This part carries a drone's flight controller on soft dampers, so that rotor vibration at 28 to 47 Hz doesn't reach its sensors. 40 a year.

Datum: top of the deck, at the centre of a 100 mm square opening. Four ball dampers stand on 124 × 66 mm, 10 mm tall, with necks for 6 mm holes. Each has a stiffness of 0.3 N/mm. The controller weighs 35 g and measures 85 × 44 × 11.5 mm, the long way along the 124 mm. It is stuck down with 1 mm tape, and cables leave from both short ends and from one long side, 20 mm off its middle. A cover lies 22 mm above the deck; leave at least 6 mm under it for movement. It must not rust.

Dampers isolate only above 1.4 times their own frequency, so this must stay below 20 Hz. That needs mass. In 1.2 mm 304 steel the carrier weighs about 70 g. With the controller that makes 105 g on 1.2 N/mm, which swings at 17 Hz. In aluminium it would be about 23 Hz, too close to the rotors. Even the steel carrier weakens the vibration rather than shuts it out: without damping, about 58% still passes at 28 Hz, and 15% at 47 Hz. If that disturbs the sensors, 60 g more on the floor brings the 58% down to 31%.

The sheet is laser-cut, bent on the brake and tumbled. Stainless needs no coating.

The floor lies level with the deck, over the opening, where it is free to sink. Four legs, 14 mm wide, crank up 10 mm to the tops of the dampers and have 6 mm holes there. This low floor leaves about 8 mm between controller and cover.

Between the legs the sheet is cut away 52 mm wide, so the 44 mm wide controller and its cables can pass out at both ends. The cut runs 3 mm past the bends as their relief.

The part in build123d (millimetres):

```python
"""Controller carrier. A floor with four cranked legs, which stand on the dampers. Steel, for the mass that the dampers need."""

from build123d import *

DAMPER_H = 10
DAMPER_HOLE = 6
DAMPER_PITCH = (124, 66)
CARRIER_FLOOR, CARRIER_LEG, CARRIER_T, CARRIER_BEND, CARRIER_RELIEF = (66, 80), 14, 1.2, 1.2, 3  # the floor's underside lies level with the deck's top, over the opening


def corners(pitch):
    return [(sx * pitch[0] / 2, sy * pitch[1] / 2) for sx in (-1, 1) for sy in (-1, 1)]


DAMPER_POINTS = corners(DAMPER_PITCH)

t, r, (length, width) = CARRIER_T, CARRIER_BEND, CARRIER_FLOOR
web, tip = length / 2 + r, (DAMPER_PITCH[0] + CARRIER_LEG) / 2
with BuildPart() as carrier:
    with BuildSketch(Plane.XZ.offset(width / 2)) as section:
        Polygon((0, 0), (web + t, 0), (web + t, DAMPER_H), (tip, DAMPER_H), (tip, DAMPER_H + t), (web, DAMPER_H + t), (web, t), (0, t), align=None)
        for corner, radius in (((web + t, 0), r + t), ((web, t), r), ((web + t, DAMPER_H), r), ((web, DAMPER_H + t), r + t)):
            fillet(section.vertices().sort_by_distance(corner)[0], radius)
        mirror(about=Plane.YZ)
    extrude(amount=-width)
    with BuildSketch():  # between the legs, and back past the bends as their relief
        with GridLocations(2 * tip, 0, 2, 1):
            RectangleRounded(2 * (tip - length / 2 + CARRIER_RELIEF), width - 2 * CARRIER_LEG, 2)
        with Locations(DAMPER_POINTS):
            Circle(DAMPER_HOLE / 2)
    extrude(amount=DAMPER_H + t, mode=Mode.SUBTRACT)

result = carrier.part
```
